- A bright trim bar across a toy quadcopter's nose; it also holds the two headlamps.
- Datum: centre plane x = 0, shell seam z = 0, front face of the nose y = 0, depth positive to the rear.
- Nose surface: flat to x ±12.5, then swept back to y 9 at x ±27.6, corners rounded, leaning back 1.5°.
- Opening, lower edge: z 4.7 out to x ±19.4, then z 0. Upper edge: z 8.9 to x ±11, 10.5 at ±14, 9.9 at ±25. It ends at y 10.3.
- Shell walls beside the opening: below, 1.15 mm at the seam, thinning to 0.97 mm at the edge z 4.7; above, 1.0 mm. The upper shell is fitted last, from above.
- Two posts behind it at x ±9.6 to ±10.8 start at y 1.6.
- Lamps: 3 mm LEDs with 3.8 mm flanges and 4.2 mm of body ahead of them, at x ±23.4, z 5.4, facing forward. Lenses: 5.4 mm diameter, 2.5 mm deep inside.
- Yearly need: 200,000.

ABS moulds the swept shape in one piece and takes chrome well. The bar follows the nose, 0.2 mm proud and 1.5 mm thick in all. Its back leans with the nose and still clears the posts by about 0.1 mm. It is 4 mm high in the middle and grows to nearly 10 mm at the lamps.

Each lamp has a 5.6 mm cup, open to the front, for the lens. Behind it a 3.2 mm bore, 2.2 mm long, takes the LED from the rear until its flange stops. That leaves 2 mm of LED inside the 2.5 mm deep lens. Lens and LED each have 0.2 mm of play and are glued in. All the cups and bores run fore and aft, so the mould opens toward the nose without slides.

Four small tabs hold the bar without screws. Two hook 1.6 mm down behind the lower wall. Two reach up behind the upper shell, which traps them as it closes.

CAD program (CadQuery, mm):

```python
"""Nose bar. Here the shell seam lies at z = 15 and the front face of the nose at y = -77.5; y grows to the rear."""

import math
import cadquery as cq

SKIN = 1.05  # roughly the wall round an LED's bore
THIN = 0.9  # walls of the lamp cups, and tabs behind the bar's back
DRAFT = 1.5  # faces that show
RIB_DRAFT = 0.7  # ribs, bosses and bores
SEAM = 15  # height of the shell seam
FIT = 0.2  # play across a moulded seat
NOSE = -77.5
TAIL = 57
HALF_PLAN = [(12.5, NOSE, 5), (27.6, -68.5, 2.5), (29.5, -31, 2.5), (22, -22, 10), (22, 20, 3), (27.6, 25.5, 2), (26.5, 53, 4), (17, TAIL, 5)]
CHIN_HALF, CHIN_TOP = 19.4, 19.7  # the nose wall rises between the lamps
BAR_TOP = [(0, 23.8), (11, 23.8), (14, 25.4), (25, 24.8), (30, 22.6)]  # upper edge, x and z
BAR_END, BAR_PROUD, BAR_BACK, BAR_PLAY = -67.3, 0.2, 1.3, 0.1
BAR_TABS = ((3, 7), (16, 19))  # below and above, from x to x
LAMP_X, LAMP_Z, LAMP_CUP, LAMP_FLOOR, LAMP_SEAT = 23.4, 20.4, 5.6, -68.6, -66.4
LED_D = 3


def slope(degrees):
    return math.tan(math.radians(degrees))


def both_sides(half):
    """A whole outline from its half at +x."""
    return [*half, *[(-c[0], *c[1:]) for c in reversed(half) if c[0]]]


def outline(corners, z=0, inset=0, least=0.2):
    """A closed wire at height z through corners (x, y, radius), set in all round; a rounded corner keeps the radius least."""
    points, bends = [cq.Vector(c[0], c[1]) for c in corners], []
    for k, p in enumerate(points):
        a, b = (p - points[k - 1]).normalized(), (points[(k + 1) % len(points)] - p).normalized()
        turn, inward = math.atan2(a.cross(b).z, a.dot(b)), cq.Vector(-a.y - b.y, a.x + b.x)
        way, tip = math.copysign(1, turn), p + inward * (inset / (1 + a.dot(b)))
        r = max(corners[k][2] - way * inset, least)
        reach = r * math.tan(abs(turn) / 2)
        bends.append((tip - a * reach, tip + inward.normalized() * (way * r * (1 / math.cos(turn / 2) - 1)), tip + b * reach))
    wire = cq.Workplane("XY", origin=(0, 0, z)).moveTo(bends[0][0].x, bends[0][0].y)
    for (start, middle, end), following in zip(bends, [*bends[1:], bends[0]]):
        wire = wire.threePointArc(middle, end).lineTo(following[0].x, following[0].y)
    return wire.close().val()


def drafted(corners, wide, narrow, inset=0, draft=DRAFT):
    """A prism that has its outline at the height wide and leans in toward the height narrow."""
    lean = abs(narrow - wide) * slope(draft)
    wires = [outline(corners, wide, inset), outline(corners, narrow, inset + lean)]
    return cq.Workplane(obj=cq.Solid.makeLoft(wires, True))


def pin(d, at, y0, y1):
    """A cylinder along y at (x, z)."""
    return cq.Workplane("XZ", origin=(at[0], y1, at[1])).circle(d / 2).extrude(y1 - y0)


def peg(d, at, tip, root, draft=RIB_DRAFT):
    """A boss or core pin of diameter d at its tip, widening forward to its root."""
    length = tip - root
    return cq.Workplane(
        obj=cq.Solid.makeCone(
            d / 2, d / 2 + length * slope(draft), length, cq.Vector(at[0], tip, at[1]), cq.Vector(0, -1, 0)
        )
    )


PLAN = both_sides(HALF_PLAN)


def nose_skin(front, back):
    """The layer of the upper nose between two insets."""
    return drafted(PLAN, SEAM, 27, front).cut(drafted(PLAN, SEAM, 27, back))


LAMPS = [(side * LAMP_X, LAMP_Z) for side in (1, -1)]

step = CHIN_HALF + BAR_PLAY
face = both_sides([(step, CHIN_TOP + BAR_PLAY), (step, SEAM + BAR_PLAY), (30, SEAM + BAR_PLAY), *BAR_TOP[:0:-1]])
bar = nose_skin(-BAR_PROUD, BAR_BACK).intersect(
    cq.Workplane("XZ", origin=(0, BAR_END, 0)).polyline(face).close().extrude(BAR_END - NOSE + 2)
)

for at in LAMPS:
    bar = (
        bar.union(peg(LAMP_CUP + 2 * THIN, at, BAR_END, NOSE).intersect(drafted(PLAN, SEAM, 27, 0.3)))
        .union(pin(LED_D + 2 * SKIN + 0.1, at, BAR_END, LAMP_SEAT))
        .cut(pin(LAMP_CUP, at, LAMP_FLOOR - 1, LAMP_FLOOR))
        .cut(peg(LAMP_CUP, at, LAMP_FLOOR - 1, NOSE))
        .cut(pin(LED_D + FIT, at, LAMP_FLOOR, LAMP_SEAT))
    )

# tabs that hook behind the two shells
for (x0, x1), z0, z1 in ((BAR_TABS[0], CHIN_TOP - 1.6, CHIN_TOP + 1.6), (BAR_TABS[1], 23.6, 26)):
    for side in (1, -1):
        block = (
            cq.Workplane("XZ", origin=(0, BAR_END, 0))
            .center(side * (x0 + x1) / 2, (z0 + z1) / 2)
            .rect(x1 - x0, z1 - z0)
            .extrude(BAR_END - NOSE)
        )
        bar = bar.union(nose_skin(BAR_BACK - 0.12, BAR_BACK + THIN).intersect(block))

result = bar
```
